The insulating end of a 24 V starter solenoid holds its terminals and houses its contacts. z = 0 is the steel core's rear face; the studs lie along x.
- Gasket on the core: 53.4/47.4 mm, 1.5 mm thick, squeezed to 1.2.
- Case lip: 58 mm bore, bent inward from z = 3.5 at 7 mm inside radius.
- M10 studs at x = ±14: heads 14 mm square, z = 7.2 to 15.2; 10 × 1.5 O-rings; nuts at 15 Nm. Cable lugs sit up to 7.6 mm above the cap and must not touch each other.
- Contact bridge, 41 × 18 × 3 mm: moves from z = 1.7 to the heads, without turning.
- Opening spring, 8.8 mm: seat at z = 18.2.
- Core holes against torque: 8 mm, at (12.5, ±14.5).
- Lead rivets, 3 mm, gripping 3.6 mm of cap and a 0.6 mm solder lug: at (−10, ±18).
- M4 screw, hexagon head 7 × 2.8 mm: at (2, 18).
- Spray; 50,000 a year. Varnish seals the rivets and the M4 screw in their holes.

Tight nuts, hot contacts and insulation together call for phenolic, compression moulded with 1° of draft. A rim 1.2 mm high outside the gasket stands on the core, so the crimp cannot overcompress the rubber. The flange's shoulder is rounded to the lip's 7 mm radius.

Square sockets, 14.3 mm wide and 4.5 mm deep, stop the studs turning. Two 7.6 mm pegs pass the torque to the core: 15 Nm at 19.1 mm radius is 393 N each if they share it equally, or 36 MPa in bending if it acts at the tip. Each O-ring has a 12.4 mm seat with a 20° lead-in, squeezing it 20%.

The chamber is 18.8 mm wide, so its walls guide the bridge. A 10.2 mm pocket holds the spring. Outside, a 24 mm wide tower carries the studs, and a lower deck, 3.6 mm thick, takes the rivets and the M4 screw, whose head sits in a hexagonal socket. A barrier 15 mm high stands between the cable lugs.

The model, in CadQuery:

```python
"""Cap. z = 0 is its gasket face, 1.2 mm above the core's rear face; sizes named _Z run from the solenoid's mounting face."""

import math
import cadquery as cq

BREAK = 0.4  # rounds the tower's top and the lead-ins' mouths; the tower's diameter is also this much under CAP_D
SEAT_D, SEAT_Z = 57, 46  # step for the core
LIP_BORE = 58
CRIMP_Z = 54.5
CRIMP_R = 7
CORE_T = 5
LEAD_X = -10
LEAD_Y = 18
LEADS = [(LEAD_X, LEAD_Y), (LEAD_X, -LEAD_Y)]  # to terminal 50, to the motor stud
KEY_X, KEY_Y, KEY_HOLE, KEY_H = 12.5, 14.5, 8, 4  # the cap's pegs take the torque of the cable nuts
KEYS = [(KEY_X, KEY_Y), (KEY_X, -KEY_Y)]
CORE_BACK_Z = SEAT_Z + CORE_T
PLAY = 0.2  # on the diameter of moulded and punched pieces
DRAFT = 0.5
GASKET_D = 53.4
GASKET_T = 1.5
GASKET_SQUEEZE = 0.3
LAND_D, LAND_H = SEAT_D - 2 * PLAY, GASKET_T - GASKET_SQUEEZE  # the rim round the gasket stands on the core, straight under the crimp
CAP_Z = CORE_BACK_Z + LAND_H
CAP_D, CAP_H, TOWER_W, TOWER_R, CAP_DRAFT = 53.4, 18.5, 24, 2, 1
CAP_FLANGE_D = LIP_BORE - 0.3
DECK_H, DECK_T, PAD_L, PAD_W, LEAD_ROOM_END = 9.6, 3.6, 13, 14, 8
CHAMBER_D, CHAMBER_W, CHAMBER_H = 47.4, 18.8, 9.5
BARRIER_T, BARRIER_H = 4, 15  # stands between the two cable lugs and their lock washers
BARRIER_L, BARRIER_Y = 32, -4.5  # it runs out over the deck on the cables' side, away from terminal 50
SPRING_POCKET_D, SPRING_POCKET_H = 10.2, 17
STUD_X, STUD_D = 14, 10
STUD_AF = 14
STUD_HEAD_R = 1
STUD_SEAT = 14  # in the cap
STUD_SHANK = CAP_H - STUD_SEAT
SEAL_SEAT_D = 12.4
SEAL_SEAT_H = 2.3
SEAL_LEAD_IN, SEAL_ANGLE = 1, 20  # ISO 3601-2; the seat's mouth is wider than the free ring
STUDS = [(STUD_X, 0), (-STUD_X, 0)]
CONTROL_X = 2
CONTROL_D = 4
CONTROL_AF = 7
CONTROL_HEAD = 2.8
RIVET_HOLE = 3.1


def lean(height, angle=DRAFT):
    return height * math.tan(math.radians(angle))


def at(z, x=0, y=0):
    return cq.Workplane("XY", origin=(x, y, z))


def make_ring(outside, bore, height):
    return cq.Workplane("XY").circle(outside / 2).circle(bore / 2).extrude(height)


def rounded_rect(length, width, radius):
    return cq.Sketch().rect(length, width).vertices().fillet(radius)


def cap_plan(diameter, width, radius):
    """A band across a disc."""
    r, y = diameter / 2, width / 2
    x = math.sqrt(r**2 - y**2)
    return (
        cq.Sketch()
        .segment((-x, -y), (x, -y))
        .arc((x, -y), (r, 0), (x, y))
        .segment((x, y), (-x, y))
        .arc((-x, y), (-r, 0), (-x, -y))
        .assemble()
        .vertices()
        .fillet(radius)
    )


def cap_outside():
    flange, edge = CAP_FLANGE_D / 2, CAP_FLANGE_D / 2 - 0.05
    middle = (edge + CAP_D / 2) / 2
    straight, bend, shoulder = (
        CRIMP_Z - CAP_Z + math.sqrt(CRIMP_R**2 - (CRIMP_R - LIP_BORE / 2 + r) ** 2)
        for r in (edge, middle, CAP_D / 2)
    )
    deck_r = CAP_D / 2 - lean(DECK_H - shoulder, CAP_DRAFT)
    seat = SEAL_SEAT_D / 2
    body = (
        cq.Workplane("XZ")
        .moveTo(0, 0)
        .lineTo(flange, 0)
        .lineTo(edge, straight)
        .threePointArc((middle, bend), (CAP_D / 2, shoulder))  # the case's lip closes over this shoulder
        .lineTo(deck_r, DECK_H)
        .lineTo(0, DECK_H)
        .close()
        .revolve(360, (0, 0, 0), (0, 1, 0))
    )
    tower = (
        at(DECK_H)
        .placeSketch(cap_plan(CAP_D - BREAK, TOWER_W, TOWER_R))
        .extrude(CAP_H - DECK_H, taper=CAP_DRAFT)
    )
    seats = at(CAP_H - SEAL_SEAT_H).pushPoints(STUDS).circle(seat).extrude(SEAL_SEAT_H)
    lead_ins = (
        at(CAP_H - SEAL_LEAD_IN)
        .pushPoints(STUDS)
        .circle(seat)
        .extrude(SEAL_LEAD_IN, taper=-SEAL_ANGLE)
    )
    body = body.union(tower).cut(seats).cut(lead_ins)
    body = body.faces(">Z").edges().fillet(BREAK)  # the tower's top and the mouths of the lead-ins
    barrier = (
        at(DECK_H, y=BARRIER_Y)
        .placeSketch(rounded_rect(BARRIER_T, BARRIER_L, 1))
        .extrude(CAP_H - DECK_H + BARRIER_H, taper=CAP_DRAFT)
    )
    return body.union(barrier)


under_deck = DECK_H - DECK_T
cap = cap_outside()

chamber = (
    at(0)
    .placeSketch(cap_plan(CHAMBER_D, CHAMBER_W, 1))
    .extrude(CHAMBER_H, taper=CAP_DRAFT)
)
cap = cap.cut(chamber)  # its walls guide the bridge

room_r, room_y = CHAMBER_D / 2, TOWER_W / 2
room_start = (-math.sqrt(room_r**2 - room_y**2), room_y)
room_corner = (LEAD_ROOM_END, math.sqrt(room_r**2 - LEAD_ROOM_END**2))
lead_room_plan = (
    cq.Sketch()
    .segment(room_start, (LEAD_ROOM_END, room_y))
    .segment((LEAD_ROOM_END, room_y), room_corner)
    .arc(room_corner, (0, room_r), room_start)
    .assemble()
    .vertices()
    .fillet(1.5)
)
lead_room = at(0).placeSketch(lead_room_plan).extrude(under_deck, taper=CAP_DRAFT)
cap = cap.cut(lead_room).cut(lead_room.mirror("XZ"))

cap = cap.union(make_ring(LAND_D, GASKET_D, LAND_H).translate((0, 0, -LAND_H)))
keys = (
    at(-KEY_H)
    .pushPoints(KEYS)
    .circle(KEY_HOLE / 2 - PLAY - lean(KEY_H, CAP_DRAFT))
    .extrude(KEY_H, taper=-CAP_DRAFT)
)
cap = cap.union(keys)

# pad round the control screw's head
control = at(under_deck - CONTROL_HEAD, CONTROL_X, LEAD_Y)
cap = cap.union(control.rect(PAD_L, PAD_W).extrude(CONTROL_HEAD))
cap = cap.cut(
    at(under_deck - CONTROL_HEAD, CONTROL_X, LEAD_Y)
    .polygon(6, (CONTROL_AF + PLAY) / math.cos(math.pi / 6))
    .extrude(CONTROL_HEAD)
)

# sockets keep the studs from turning
socket = (
    at(CHAMBER_H, STUD_X)
    .placeSketch(rounded_rect(STUD_AF + 1.5 * PLAY, STUD_AF + 1.5 * PLAY, STUD_HEAD_R))
    .extrude(STUD_SEAT - CHAMBER_H, taper=CAP_DRAFT)
)
cap = cap.cut(socket).cut(socket.mirror("YZ"))

spring_pocket = (
    at(CHAMBER_H)
    .circle(SPRING_POCKET_D / 2)
    .extrude(SPRING_POCKET_H - CHAMBER_H, taper=CAP_DRAFT)
)
cap = cap.cut(spring_pocket)

# the holes widen downwards
stud_hole_h = STUD_SHANK - SEAL_SEAT_H
stud_holes = (
    at(STUD_SEAT)
    .pushPoints(STUDS)
    .circle((STUD_D + PLAY) / 2 + lean(stud_hole_h, CAP_DRAFT))
    .extrude(stud_hole_h, taper=CAP_DRAFT)
)
rivet_holes = (
    at(under_deck)
    .pushPoints(LEADS)
    .circle(RIVET_HOLE / 2 + lean(DECK_T, CAP_DRAFT))
    .extrude(DECK_T, taper=CAP_DRAFT)
)
control_hole = (
    at(under_deck, CONTROL_X, LEAD_Y)
    .circle((CONTROL_D + PLAY) / 2 + lean(DECK_T, CAP_DRAFT))
    .extrude(DECK_T, taper=CAP_DRAFT)
)
cap = cap.cut(stud_holes).cut(rivet_holes).cut(control_hole)

result = cap
```
